Each idler wheel of a toy-sized tracked robot turns on a fixed axle that pupils fit themselves with a hex key and a spanner. However hard they tighten it, the wheel must stay free, with little side play.

From the frame outward there is an aluminium plate 3 mm thick with a plain 4.1 mm hole, open on its inner side. Next comes a loose spacer, 10 mm long with a 5.2 mm bore. Then comes the wheel, which runs on bronze bushes of 5 mm bore and measures 8.4 mm over their flanges. The track's outer edge is 29.5 mm from the plate, and nothing may stick out past it.

The track loads the wheel with up to 33 N, centred 14.5 mm from the plate, at up to 350 rpm. 200,000 a year.

A plain bolt would clamp the wheel, so the axle gets a shoulder that seats on a hardened washer against the plate. It is 18 mm long against a stack of 17.4, a 9 mm spacer and the wheel, which leaves 0.6 mm of end play, at a pupil's hard pull too. At 4.9 mm it runs in the 5 mm bushes with 0.1 mm of play.

Beyond it, an M4 end of 8 mm passes the 1 mm washer and the 3 mm plate and fills a 3.2 mm nut. The button head, 7.6 mm across with a 2.5 mm hex socket, keeps the wheel on and lies well inside the track's edge.

The thread at the plate is the weak section: 33 × 14.5 = 479 N mm on a 3.14 mm core gives 157 MPa. Hardened to class 10.9, the steel also has room for preload and knocks.

At 200,000 a year I have it cold headed and thread rolled, then plated. The seat is only 0.4 mm wide. Tightened to 1 N m, about 1,250 N, it presses with 220 MPa, and a pupil's hard pull of 3 N m makes it 660 MPa. The plate's 6061-T6 yields at about 275 MPa: straight on the aluminium, the shoulder would sink in and eat the end play. So a steel washer, 8 mm across, 1 mm thick and with a 4.1 mm bore, goes between shoulder and plate; it spreads that pull over some 20 mm², under 190 MPa. Hardened to at least 300 HV, it bears the 660 MPa under the shoulder itself. To keep the wheel in its place, I ask the spacer's designer for a length of 9 mm instead of 10. This screw must not go into a kit before that spacer does: with the 10 mm one the stack is 18.4 mm, longer than the shoulder, and the nut clamps the wheel. The washer joins the kit as a loose part. Left out, it lets the shoulder sink in again, so the building guide must show it against the plate.

CAD program (build123d, mm):

```python
"""Axle screw. A button head on a plain shoulder: the nut draws the shoulder against a hardened washer on the plate, and the wheel keeps its play.

z = 0 lies under the head and z points outward from the frame; the plate's outer face is at z = -19, and the 1 mm washer lies on it.
"""

from build123d import *

M4 = 4
BUTTON_HEAD, BUTTON_SOCKET = (7.6, 2.2, 0.35, 3.2, 3.8), (2.5, 1.4)  # ISO 7380 M4: across, high, rim, flat top, radius of the dome; key, depth
BUSH_BORE = 5
AXLE_D, AXLE_L, AXLE_TIP = BUSH_BORE - 0.1, 18, 8  # the axle screw's plain shoulder and its M4 end, which passes washer, plate and nut
HIGH = (Align.CENTER, Align.CENTER, Align.MAX)


def make_button_screw(length):
    """ISO 7380 M4."""
    (head, high, rim, top, dome), (key, deep) = BUTTON_HEAD, BUTTON_SOCKET
    with BuildPart() as screw:
        with BuildSketch(Plane.XZ):
            with BuildLine():
                Polyline((top / 2, high), (0, high), (0, -length), (1.55, -length), (M4 / 2, 0.45 - length), (M4 / 2, 0), (head / 2, 0), (head / 2, rim))
                RadiusArc((head / 2, rim), (top / 2, high), -dome)
            make_face()
        revolve(axis=Axis.Z)
        with BuildSketch(Plane.XY.offset(high)):
            RegularPolygon(key / 2, 6, major_radius=False)
        extrude(amount=-deep, mode=Mode.SUBTRACT)
    return screw.part


with BuildPart() as screw:
    add(make_button_screw(AXLE_L + AXLE_TIP))
    Cylinder(AXLE_D / 2, AXLE_L, align=HIGH)

result = screw.part
```
